A geared motor on a robot's swinging carriage drives a stainless toothed arc through this pinion: the arc has module 0.6, a 20° pressure angle and 273 teeth to the full circle, and its centre is 87 mm from the motor's shaft. The shaft is 3 mm across and 14 mm long, with a flat from 4 mm in front of the motor's flange to its end, and the arc's teeth lie from 3.5 to 7.5 mm in front of that flange; a brake can put 73 N on a tooth. Sixty a year, greased lightly, and it has to come off the shaft for service.

Centre distance and module leave 2 × 87 / 0.6 − 273 = 17 teeth. That is also the fewest that a 20° hob cuts without weakening the root.

Brass against stainless does not seize as stainless on stainless can, and it hobs cleanly. The teeth are 4.5 mm wide and start where the shaft's flat starts, so 3.5 mm of them mesh. At 73 N the root sees about 73 / (3.5 × 0.6 × 0.30) = 116 MPa, which C360 bar can take. The teeth are thinned by 0.04 mm for running play.

The hub is 8 mm across, less than the 8.8 mm root circle, so the hob runs out over it freely. Its 2.5 mm wall takes an M2 set screw that bears on the flat, and loosening that frees the pinion.

The part in build123d (millimetres):

```python
"""Pinion. z = 0 is its toothed end, 4 mm in front of the motor's flange, and z runs away from the motor."""

import math
from build123d import *

PITCH = {2: 0.4, 3: 0.5, 4: 0.7, 5: 0.8, 6: 1, 8: 1.25, 12: 1.75}  # ISO 261 coarse
UP = (0, 0, 1)
RIGHT = (1, 0, 0)
BACK = (0, 1, 0)
SIDES = (-1, 1)
DEDENDUM = 1.2
BACKLASH = 0.04
PINION_W = 4.5
HUB_D = 8
HUB_L = 4
SHAFT_D = 3
ARC_MODULE = 0.6
PINION_TEETH = 17
ARC_IN = 63


def seats(way, *points):
    """Places on a face whose outward normal is way: a hole goes in from there, and a screw's head bears there."""
    return [Plane(origin=p, z_dir=way).location for p in points]


def sunk(places, depth):
    return [p * Pos(0, 0, -depth) for p in places]


def turned(x, y, angle):
    return tuple(Vector(x, y).rotate(Axis.Z, angle))[:2]


def boss(places, d, length, mode=Mode.ADD):
    with Locations(*places):
        Cylinder(d / 2, length, align=(Align.CENTER, Align.CENTER, Align.MIN), mode=mode)


def drill(places, d, depth):
    boss(sunk(places, depth), d, depth, Mode.SUBTRACT)


def tap(places, d, depth, blind=False):
    drill(places, d, depth)
    if blind:
        drill(places, d - PITCH[d], depth + 3 * PITCH[d])


def prism(sketch, axis, span, mode=Mode.ADD):
    """Extrudes a sketch along x (drawn in y, z), y (drawn in x, z) or z."""
    plane = {"x": Plane.YZ.offset(span[0]), "y": Plane.XZ.offset(-span[0]), "z": Plane.XY.offset(span[0])}[axis]
    return extrude(plane * sketch, amount=span[1] - span[0], dir={"x": RIGHT, "y": BACK, "z": UP}[axis], mode=mode)


def flanks(module, teeth, k):
    """Involute tooth k, 20 degree pressure angle: root, base, pitch and tip point of each flank."""
    pitch = module * teeth / 2
    base = pitch * math.cos(math.radians(20))
    roll = lambda r: math.tan(math.acos(min(base / r, 1))) - math.acos(min(base / r, 1))
    half = lambda r: math.degrees((math.pi * module / 2 - BACKLASH) / (2 * pitch) + roll(pitch) - roll(r))
    radii = (pitch - DEDENDUM * module, max(base, pitch - DEDENDUM * module), pitch, pitch + module)
    return [[turned(r, 0, 360 * k / teeth + s * half(r)) for r in radii[::-s]] for s in SIDES]


def toothed(module, teeth, first=0, count=None):
    """A whole gear, or a sector of count teeth that ends in the middle of a gap."""
    row = [flanks(module, teeth, first + k) for k in range(count or teeth)]
    with BuildSketch(mode=Mode.PRIVATE) as s:
        with BuildLine():
            for (rise, fall), after in zip(row, [*row[1:], None if count else row[0]]):
                ThreePointArc(*rise[1:])
                Line(rise[-1], fall[0])
                ThreePointArc(*fall[:-1])
                if rise[0] != rise[1]:
                    Line(*rise[:2])
                    Line(*fall[-2:])
                if after:
                    Line(fall[-1], after[0][0])
            if count:
                root = module * (teeth / 2 - DEDENDUM)
                a, b = (360 * (first + k - 0.5) / teeth for k in (0, count))
                Polyline(row[-1][1][-1], turned(root, 0, b), turned(ARC_IN, 0, b))
                ThreePointArc(*(turned(ARC_IN, 0, c) for c in (b, (a + b) / 2, a)))
                Polyline(turned(ARC_IN, 0, a), turned(root, 0, a), row[0][0][0])
        make_face()
    return s.sketch


module = ARC_MODULE
teeth = PINION_TEETH
wide = PINION_W

with BuildPart() as p:
    prism(toothed(module, teeth), "z", (0, wide))
    boss([Pos(0, 0, wide)], HUB_D, HUB_L)
    drill([Pos(0, 0, wide + HUB_L)], SHAFT_D, wide + HUB_L)
    tap(seats(RIGHT, (HUB_D / 2, 0, wide + HUB_L / 2)), 2, HUB_D / 2)

result = p.part
```
